Four electromagnets in one ring hold a levitated pump shaft sideways; this is their iron, and each must pull 44 N along +X, −X, +Y or −Y at 2 A. The shaft carries a steel target 34 mm across and 20 mm long, and landing bearings stop it after 0.15 mm. Each magnet has two ready-wound coils of 110 turns, 4 mm thick round the pole and 9 mm long radially, which go on from the bore; with them the core has 30.5 mm of axial room. It must sit without play in a 71.91 mm aluminium bore, where leads up to 2.3 mm thick and 4.7 mm wide locating tabs, 0.8 mm thick, must pass its outside at 45° to the axes. Two go into each pump, 1,000 a year.

Control currents change fast, so the core is a stack of thin NO20 sheets, laser-cut and bonded to 18 mm, which keeps eddy currents small.

- Gap: 0.4 mm to the target, of which 0.25 mm is left after a landing.
- Poles: eight, 7 mm wide, so 126 mm² each. Then 4π × 10⁻⁷ × 110 × 2 A ÷ 0.4 mm = 0.69 T, and two poles 22.5° either side of an axis pull 44 N. They are straight, without shoes, so the wound coils slide on.
- Back ring: 5.5 mm deep. It carries 0.69 T × 7/5.5 = 0.88 T, well short of saturation.
- Notches: 5 mm wide and 3.5 mm deep, for cables and tabs. They leave only 2 mm of ring, so they lie between neighbouring magnets. With like poles on both sides, no flux has to cross there; inside a magnet those 2 mm would need 2.4 T.
- Outside: 72 mm, 0.09 mm over the bore for the shrink fit.

The part in FreeCAD (millimetres):

```python
"""Magnet core."""

import FreeCAD as App
import Part
from FreeCAD import Vector


class Ring:  # evenly spaced places on a circle, for poles or notches
    def __init__(self, radius, count, start):
        self.radius, self.count, self.start = radius, count, start


class Core:
    def __init__(self, length, poles, start, pole_w, outside_r):
        self.length, self.poles, self.start = length, poles, start
        self.pole_w, self.outside_r = pole_w, outside_r


CORE_R = 36
YOKE_R = 30.5
TARGET_R, MAGNET_GAP, WIRE_WAYS, WIRE_WAY_D, NOTCH_DEPTH = 17, 0.4, Ring(34.5, 4, 45), 5, 4
MAGNET = Core(18, 8, 22.5, 7, CORE_R)
Z = Vector(0, 0, 1)


def around(ring, z=0):
    return [
        App.Placement(Vector(0, 0, 0), App.Rotation(Z, ring.start + 360 / ring.count * i))
        * App.Placement(Vector(ring.radius, 0, z), App.Rotation())
        for i in range(ring.count)
    ]


core = MAGNET
bottom = -core.length / 2
base = Vector(0, 0, bottom)

# the cylinders' seams are turned into a notch and a pole
outside = Part.makeCylinder(core.outside_r, core.length, base).rotated(Vector(0, 0, 0), Z, WIRE_WAYS.start)
inside = Part.makeCylinder(YOKE_R, core.length, base).rotated(Vector(0, 0, 0), Z, core.start)
stack = outside.cut(inside)

pole = Part.makeBox(YOKE_R / 2 + 0.5, core.pole_w, core.length, Vector(0, -core.pole_w / 2, 0))
poles = [pole.transformed(p.toMatrix()) for p in around(Ring(YOKE_R / 2, core.poles, core.start), bottom)]
stack = stack.multiFuse(poles).removeSplitter()
stack = stack.cut(Part.makeCylinder(TARGET_R + MAGNET_GAP, core.length, base))

# notches for the leads
notch = Part.makeBox(NOTCH_DEPTH, WIRE_WAY_D, core.length, Vector(-NOTCH_DEPTH / 2, -WIRE_WAY_D / 2, 0))
for p in around(WIRE_WAYS, bottom):
    stack = stack.cut(notch.transformed(p.toMatrix()))

result = stack.removeSplitter()
Part.show(result)
```
